A shredder's front door holds the screens under the rotor and swings aside for cleaning. This part is its front skin.

All positions are from the rotor's axis, with the door shut.
- It joins two end plates whose inner faces are 1,306 apart.
- Five ribs, a shelf and the front wall of a chute meet the skin's inner face, 312 in front. The ribs stand from 70 above to 150 below, the shelf's top 240 above; the chute's wall begins 223 below and must be overlapped.
- The hopper's seal bar ends 295 in front and 273 above; from that edge it rises to the rear at 28°. The door has to reach over it by about 20, so that the hopper can't be tilted while the door is shut.
- A bow handle with two M8 threads, 300 apart, sits 205 above, its middle 480 to the right.
- The open door weighs about 200 kg and hangs from its left end.

40 a year.

One folded sheet can be both the door's front and the hook over the seal bar. I cut it by laser from 8 mm S235 and fold it once; S235 welds readily to ends and ribs.

The front face is 545 high, from 298 above the rotor's axis to 247 below it, so it laps 24 over the chute's wall. The top flange runs 46 back. It ends about 20 behind the seal bar's edge and passes some 5 mm above the bar.

When the door is open, the skin stands on edge and carries the weight to the hinged end. 1,960 N at 653 mm is 1.28 kN m; over 8 × 545²/6 = 396,000 mm³ that makes 3 MPa. The door therefore needs no separate brace against sagging.

The fold has an inner radius of 12, one and a half thicknesses. Two 9 mm holes take the handle's screws from behind.

CAD program (CadQuery, mm):

```python
"""Door plate."""

import cadquery as cq

HALF = 675  # half the chamber's width
CLEAR = {4: 4.5, 5: 5.5, 6: 6.6, 8: 9, 10: 11, 12: 13.5, 16: 17.5, 20: 22, 24: 26}
BEND = 1.5  # inner bend radius, in thicknesses
DOOR_X = HALF - 2
DOOR_END_T = 20
DOOR_T = 8
DOOR_IN = DOOR_X - DOOR_END_T
DOOR_FRONT = -320
DOOR_TOP = 298
DOOR_FOOT = -247
HANDLE, HANDLE_L = (480, DOOR_FRONT, 205), 300

outer = (BEND + 1) * DOOR_T

# Folded sheet
plate = (
    cq.Workplane("YZ")
    .moveTo(-274, DOOR_TOP)
    .lineTo(DOOR_FRONT + outer, DOOR_TOP)
    .tangentArcPoint((DOOR_FRONT, DOOR_TOP - outer), relative=False)
    .lineTo(DOOR_FRONT, DOOR_FOOT)
    .lineTo(DOOR_FRONT + DOOR_T, DOOR_FOOT)
    .lineTo(DOOR_FRONT + DOOR_T, DOOR_TOP - outer)
    .tangentArcPoint((DOOR_FRONT + outer, DOOR_TOP - DOOR_T), relative=False)
    .lineTo(-274, DOOR_TOP - DOOR_T)
    .close()
    .extrude(DOOR_IN, both=True)
)

# Handle screws
result = (
    plate.copyWorkplane(cq.Workplane("XZ", origin=HANDLE))
    .rarray(HANDLE_L, 1, 2, 1)
    .hole(CLEAR[8], DOOR_T)
)
```
